Each track of a small robot is driven through a single spur stage, and this is its larger wheel. The motor's pinion has 18 teeth of module 1.5, is 12 mm wide and runs 41.25 mm from the output shaft. Measured from the case's joint face, the pinion lies from 3 to 15 mm, a bearing's 27 mm inner ring starts at 16 mm, and the 20 mm shaft ends at 6 mm. The shaft has a 6 × 6 × 10 mm key. A washer 26 mm across and 2 mm thick, with an M6 button head screw whose head is 3.3 mm high, clamps the wheel against the bearing. Torque is 20 N m in steady use and 55 N m at peak, at 95 rpm, in grease. Eighty are needed a year.

Centres and pinion fix the tooth count: 2 × 41.25 / 1.5 − 18 = 37.

At 55 N m the teeth carry 55 / 0.02775 = 1.98 kN. Over 12 mm of width that bends them to about 290 MPa, too much for a soft gear that must last. So the wheel is 16MnCr5, hobbed and case hardened. Hardening moves the bore a little, so it is ground afterwards.

A 25 mm boss, 1 mm high, touches only the bearing's inner ring and keeps the teeth off the outer one. On the other face a 30 mm recess, 2.8 mm deep, takes the washer, so the screw head stays inside the case.

The keyway is broached right through. Its floor lies 12.8 mm from the axis and the boss ends at 12.5 mm, so the broach runs out through the boss. A 26 mm boss would end at 13 mm and keep a sliver 4.5 mm wide and at most 0.2 mm thick outside the keyway; it would harden through and could break off into the gears. The key bears on about 2.5 × 10 mm, which is 220 MPa at peak torque.

CAD program (FreeCAD, mm):

```python
"""Drive gear."""

import math

import FreeCAD as App
import Part
from FreeCAD import Vector


def cos(angle):
    return math.cos(math.radians(angle))


def sin(angle):
    return math.sin(math.radians(angle))


def polar(radius, angle, z=0):
    return Vector(radius * cos(angle), radius * sin(angle), z)


LEAD_IN = 0.5
MODULE = 1.5
GEAR_TEETH = 37
GEAR_W = 12
BACKLASH = 0.1
CASE_DEPTH = 16
DRIVE_SHAFT_D = 20


def teeth(module, count, backlash, z=0):
    """An involute wheel, 20 degrees, with a tooth on the x axis."""
    pitch = module * count / 2
    base, tip, root = pitch * cos(20), pitch + module, pitch - 1.25 * module
    involute = lambda r: math.tan(math.acos(min(base / r, 1))) - math.acos(min(base / r, 1))
    half = lambda r: math.degrees((math.pi * module / 2 - backlash) / (2 * pitch) + involute(pitch) - involute(r))
    low, step = max(base, root + 0.4 * module), 360 / count
    foot = half(low) + math.degrees(0.2 * module / root)
    edges = []
    for i in range(count):
        middle = step * i
        right = [polar(r, middle - half(r), z) for r in (low, pitch, tip)]
        left = [polar(r, middle + half(r), z) for r in (tip, pitch, low)]
        edges += [
            Part.LineSegment(polar(root, middle - foot, z), right[0]).toShape(),
            Part.Arc(*right).toShape(),
            Part.Arc(right[-1], polar(tip, middle, z), left[0]).toShape(),
            Part.Arc(*left).toShape(),
            Part.LineSegment(left[-1], polar(root, middle + foot, z)).toShape(),
            Part.Arc(
                polar(root, middle + foot, z),
                polar(root, middle + step / 2, z),
                polar(root, middle + step - foot, z),
            ).toShape(),
        ]
    return Part.Face(Part.Wire(edges))


GEAR_Z = CASE_DEPTH - GEAR_W - 1
KEY_Z = GEAR_Z + 3
GEAR_KEYWAY = (6, DRIVE_SHAFT_D / 2 + 2.8)


def make_drive_gear():
    piece = teeth(MODULE, GEAR_TEETH, BACKLASH, z=GEAR_Z).extrude(Vector(0, 0, GEAR_W))
    # it ends inside the keyway's floor, so that the broach leaves no sliver on it
    boss = Part.makeCylinder(25 / 2, 1, Vector(0, 0, GEAR_Z + GEAR_W))
    piece = piece.fuse(boss).removeSplitter()

    recess = Part.makeCylinder(30 / 2, KEY_Z - GEAR_Z - 0.2, Vector(0, 0, GEAR_Z))
    piece = piece.cut(recess)

    # A seat with its lead-in.
    seat = Part.makeCylinder(DRIVE_SHAFT_D / 2, CASE_DEPTH)
    lead_in = Part.makeCone(DRIVE_SHAFT_D / 2, DRIVE_SHAFT_D / 2 + LEAD_IN, LEAD_IN, Vector(0, 0, CASE_DEPTH - LEAD_IN))
    piece = piece.cut(seat).cut(lead_in)

    keyway = Part.makeBox(GEAR_KEYWAY[1], GEAR_KEYWAY[0], CASE_DEPTH, Vector(0, -GEAR_KEYWAY[0] / 2, 0))
    return piece.cut(keyway).removeSplitter()


result = make_drive_gear()
Part.show(result)
```
